In a rotary valve for liquid samples, a spring presses a turning rotor on a fixed valve head. This part joins the head to the motor's mounting plate and keeps rotor and head on one axis. The valve's axis lies level; heights run along it from the plate's front face, with x and y across it and y up.
- Plate and motor: four M3 screws at x, y ±15.5, reaching the motor through the plate.
- Spring: outside 11 mm, height 0 to 10.5 mm, 103 N.
- Rotor: 13.9 mm across, height 10.5 to 22 mm, with a 1 mm chamfer at its sealing face.
- Valve head: a spigot 13.95 mm across reaches down to 22 mm; its shoulder rests at 23.5 mm. Two M3 screws pass through it at (-3, 10) and (7.5, -8.5).
- The fluid passages are 0.8 mm wide, so rotor and head may lie at most 0.1 mm off centre.
- Liquid that passes the seal, perhaps diluted bleach, must escape before it reaches spring or motor.
- Yearly need: 400.

Rotor and valve head must share an axis within 0.1 mm, so a single 14 mm bore runs right through and guides both. The rotor can shift 0.05 mm and the spigot 0.025 mm, together 0.075 mm.

The part is milled from aluminium 6061. A 42 mm square flange, 4 mm thick, takes the four motor screws. Above it a round boss of 34 mm rises to 23.5 mm, where the head's shoulder rests; this height also holds the spring at its working length.

The spring tries to lift the head off with 103 N, about 50 N for each of the two M3 screws. Their threads run 8.5 mm deep into the boss, and at least 1.9 mm of metal is left between thread and bore.

A 2 mm weep hole leaves the bore 1.2 mm below the sealing face, where it meets the rotor's chamfer. It runs straight down from the bore's lowest point, 9 mm ahead of the spring, so leaked liquid runs out instead of gathering in the bore. With the hole turned 40° to one side, its lower edge would lie 32° up the bore. Liquid would then stand about 1 mm deep, 7 × (1 − cos 32°), before it ran out, and could creep along the gap round the rotor to the spring.

The model, in CadQuery:

```python
"""Valve housing. z = 0 is the back of the 6 mm mounting plate; heights from the plate's front face start at z = 6."""

import cadquery as cq

PITCH = {3: 0.5, 4: 0.7, 5: 0.5, 6.35: 0.907, 10: 0.75, 12: 1, 24: 1.5}  # M5, M10, M12 and M24 are fine; 6.35 is 1/4-28 UNF
CLEAR = {3: 3.4, 4: 4.5}

PUMP_T = 6
STATOR_Z = (28, 44)
VALVE_BORE, HOUSING_TOP = 14, STATOR_Z[0] + 1.5  # one bore centres the rotor and the spigot of the stator
MOTOR_PITCH = 31
MOTOR_HOLES = [(x * MOTOR_PITCH / 2, y * MOTOR_PITCH / 2) for x in (-1, 1) for y in (-1, 1)]
STATOR_SCREWS = [(-3, 10), (7.5, -8.5)]


def drill(body, points, top, d, depth):
    holes = cq.Workplane("XY", origin=(0, 0, top)).pushPoints(points).circle(d / 2).extrude(-depth)
    return body.cut(holes)


def tap(body, points, top, d, depth):
    """A blind thread, with room for the tap below it."""
    body = drill(body, points, top, d, depth)
    return drill(body, points, top, d - PITCH[d], depth + 3 * PITCH[d])


housing = (
    cq.Workplane("XY", origin=(0, 0, PUMP_T))
    .rect(42, 42)
    .extrude(4)
    .edges("|Z")
    .fillet(5)
)
housing = housing.union(
    cq.Workplane("XY", origin=(0, 0, PUMP_T)).circle(34 / 2).extrude(HOUSING_TOP - PUMP_T)
)
housing = drill(housing, [(0, 0)], HOUSING_TOP, VALVE_BORE, HOUSING_TOP)

# weep hole for what passes the seal, ahead of spring and motor; it runs straight down from the bore's lowest point
weep = (
    cq.Workplane("XZ", origin=(0, -17, STATOR_Z[0] - 1.2))
    .circle(2 / 2)
    .extrude(-12)
)
housing = housing.cut(weep)

housing = drill(housing, MOTOR_HOLES, PUMP_T + 4, CLEAR[3], 4)
housing = tap(housing, STATOR_SCREWS, STATOR_Z[1], 3, 23)

result = housing
```
